- Joins an aircraft's horizontal floor plate to the vertical side plate of the battery bay that hangs from it.
- Datum: the inside corner where the plates meet, at the middle of the joint; y along the corner.
- Floor plate, 2.5 mm thick: M4 screws come down at y = ±25, 5 mm from the side plate.
- Side plate, 3 mm thick: M4 screws come in at y = ±13, 5 mm below the floor plate.
- All screws are 10 mm long, with their heads on the plates' far faces.
- A battery slides past, its highest point 11.6 mm below the floor plate.
- Four share 9 kg of battery, bay and payload. In a 3 g landing that is 66 N each.
- Four per aircraft, 400 a year.

With 66 N on two screws a side, strength decides nothing here. What matters is a square corner and enough thread.

A plain 10 x 10 mm bar does it. The height leaves 1.6 mm over the passing battery. The screws sit in the middle of each face, with 3 mm of metal beside the M4 threads, and bite 7 to 7.5 mm. A bent angle of thin sheet would need four nuts, which are more pieces to hold and fit.

The bar is 70 mm long. The two pairs of screws are staggered, so that the crossing holes keep 8 mm of metal between them. All four are tapped right through, which leaves no blind holes to clear. They lie symmetrically about the bar's middle, so one piece, turned end for end, serves both sides of the bay.

It is milled from 6061, and the side holes are tapped in a jig.

The part in build123d (millimetres):

```python
"""Cleat. The origin is the bar's centre, 5 mm from each plate; the floor plate lies on its +z face, the side plate on its +x face."""

from collections import namedtuple
from build123d import *

CLEAT = 10
CLEAT_L = 70
CLEAT_UP = 25
CLEAT_OUT = 13
PITCH = {2: 0.4, 2.5: 0.45, 3: 0.5, 4: 0.7, 5: 0.8, 6: 1}
X = Vector(1, 0, 0)
Z = Vector(0, 0, 1)
BASE = (Align.CENTER, Align.CENTER, Align.MIN)
SIDES = (-1, 1)
Bore = namedtuple("Bore", "at along d depth kind", defaults=("drill",))  # kind: drill, flat, ream, tap, blind tap


def spot(at, toward=Z):
    """A place whose z points along toward."""
    return Location(Plane(origin=at, z_dir=toward))


def rod(at, along, d, length, mode=Mode.ADD):
    with Locations(spot(at, along)):
        Cylinder(d / 2, length, align=BASE, mode=mode)


def drill(bores):
    """Threads stand at their major diameter; a blind one has three pitches of core hole under it."""
    for b in bores:
        rod(b.at, b.along, b.d, b.depth, Mode.SUBTRACT)
        if b.kind == "blind tap":
            rod(b.at, b.along, b.d - PITCH[b.d], b.depth + 3 * PITCH[b.d], Mode.SUBTRACT)


CLEAT_BORES = [*[Bore((0, j * CLEAT_UP, CLEAT / 2), -Z, 4, CLEAT, "tap") for j in SIDES], *[Bore((CLEAT / 2, j * CLEAT_OUT, 0), -X, 4, CLEAT, "tap") for j in SIDES]]

with BuildPart() as part:
    Box(CLEAT, CLEAT_L, CLEAT)
    drill(CLEAT_BORES)

result = part.part
```
